Air reaches each digit of an exercise glove through this fitting, which joins a 6.5 x 3.5 mm silicone tube to a soft bellows neck inside a hollow block. From the block's middle, the neck comes in from the front on the common axis and ends at 0.6 mm; it has a 7.2 mm bore, straight for 3.5 mm, then a bead bulging to 10.2 mm outside up to 6.7 mm from its end, then a seat 1.7 mm long in the front wall, whose side throat of 7.3 mm must not let it escape. The tube enters through an 8.1 mm hole in the rear wall, open to the same side through a like throat; this wall's inner face is 7.6 mm behind the middle, and 6 mm round the axis is free. Pressure runs from -60 to 150 kPa, the neck's grip will relax over the years, and 150,000 are needed a year.

Since the neck's grip will relax, I don't rely on it to keep the fitting in. At 150 kPa the air pushes on the 8.7 mm seal with about 9 N. Two legs, above and below the tube, where the throat leaves the wall whole, carry that to the block's rear wall, with 0.3 mm of play. Their inner faces are 4.1 mm from the axis, so they land just outside the 8.1 mm hole and still clear the tube, which swells to about 7.3 mm over its barb. Each leg is 3 x 1.4 mm, so it is squeezed with only 1.1 MPa. Its middle stands 0.85 mm outside the spigot, so its 4.5 N also bends the 1.2 mm flange, about 4.3 mm wide there, with some 4 MPa: a tenth of ABS's strength.

The front spigot is 7.9 mm with two 8.7 mm barbs, one in the straight cuff to seal and one in the bead to lock. Its nose, tapering from 7 to 6.7 mm, fills the neck at the seat, so the neck can't fold out through the throat. The tail's barb has a 4.8 mm crest. It is moulded in ABS, parted through axis and legs, with a pin from each end for the passage, 2 mm at its narrowest.

The part in CadQuery (millimetres):

```python
"""Inlet nipple. Joins the inlet tube to the first section, inside the base block; its legs take the air's thrust to the block's rear wall."""

import math
import cadquery as cq

FINE_DRAFT = 0.6
AIR_D = 2  # passage of the barbs
BARB_D, BARB_CREST, BARB_TIP, BARB_CONE = 4.1, 4.8, 3.7, 2.5
NECK_L = 8.4
SPIGOT_D, SPIGOT_CREST, SPIGOT_TIP, SPIGOT_L, SPIGOT_BORE = 7.9, 8.7, 6, 9, 4.4
SPIGOT_NOSE_ROOT, SPIGOT_NOSE_END = 7, 6.7
SEAL_BARB_AT, SEAL_BARB_CONE, LOCK_BARB_AT, LOCK_BARB_CONE = 1.6, 1.4, 4.4, 1.7  # from the neck's end
FLANGE_D = 9
NIPPLE_REACH = 7
CORE_FLOOR = 1.3
LEG_SPAN, LEG_T, LEG_W, LEG_PLAY, LEG_ROOT_R = 11, 1.4, 3, 0.2, 0.4  # the nipple's two legs, above and below its tube
BLOCK_L = 18
BLOCK_WALL = 1.5


def tan(degrees):
    return math.tan(math.radians(degrees))


def turned(points):
    """A profile of (along, radius) points, revolved about X."""
    return cq.Workplane("XY").polyline(points).close().revolve(360, (0, 0, 0), (1, 0, 0))


def barb_profile(root, tip):
    return [(root, BARB_D / 2), (tip - BARB_CONE, BARB_D / 2), (tip - BARB_CONE, BARB_CREST / 2), (tip, BARB_TIP / 2)]


COLLAR_HALF = BLOCK_L / 2 - NECK_L
SPIGOT_REACH = COLLAR_HALF + SPIGOT_L


def spigot_profile():
    """From the end of a neck into it, along X from the middle of its block."""
    seal = [(SEAL_BARB_AT, SPIGOT_D), (SEAL_BARB_AT, SPIGOT_CREST), (SEAL_BARB_AT + SEAL_BARB_CONE, SPIGOT_D)]
    lock = [(LOCK_BARB_AT, SPIGOT_D), (LOCK_BARB_AT, SPIGOT_CREST), (LOCK_BARB_AT + LOCK_BARB_CONE, SPIGOT_NOSE_ROOT)]
    return [(COLLAR_HALF + x, d / 2) for x, d in [(0, SPIGOT_D), *seal, *lock, (NECK_L, SPIGOT_NOSE_END), (SPIGOT_L, SPIGOT_TIP)]]


def bore_profile():
    """The air passage and the spigot's bore, each drafted for its core pin; the pins meet at the core floor."""
    passage_r = AIR_D / 2 + (NIPPLE_REACH + CORE_FLOOR) * tan(FINE_DRAFT)
    bore_r = SPIGOT_BORE / 2 + (SPIGOT_REACH - CORE_FLOOR) * tan(FINE_DRAFT)
    return [
        (-NIPPLE_REACH, 0),
        (-NIPPLE_REACH, passage_r),
        (CORE_FLOOR, AIR_D / 2),
        (CORE_FLOOR, SPIGOT_BORE / 2),
        (SPIGOT_REACH, bore_r),
        (SPIGOT_REACH, 0),
    ]


tail = [(COLLAR_HALF, FLANGE_D / 2), *barb_profile(COLLAR_HALF, NIPPLE_REACH), (NIPPLE_REACH, 0)]
body = turned([(-x, r) for x, r in reversed(tail)] + [(COLLAR_HALF, FLANGE_D / 2), *spigot_profile(), (SPIGOT_REACH, 0)])

foot, outer, inner = BLOCK_WALL + LEG_PLAY - BLOCK_L / 2, LEG_SPAN / 2, LEG_SPAN / 2 - LEG_T
leg = [(COLLAR_HALF, outer), (foot, outer), (foot, inner), (-COLLAR_HALF, inner)]
legs = (
    cq.Workplane("XZ")
    .polyline(leg + [(x, -z) for x, z in reversed(leg)])
    .close()
    .extrude(LEG_W / 2, both=True)
    .edges("|Y")
    .filter(lambda e: abs(e.Center().x + COLLAR_HALF) < 0.01)  # the roots of the legs
    .fillet(LEG_ROOT_R)
)

result = body.union(legs).cut(turned(bore_profile()))
```
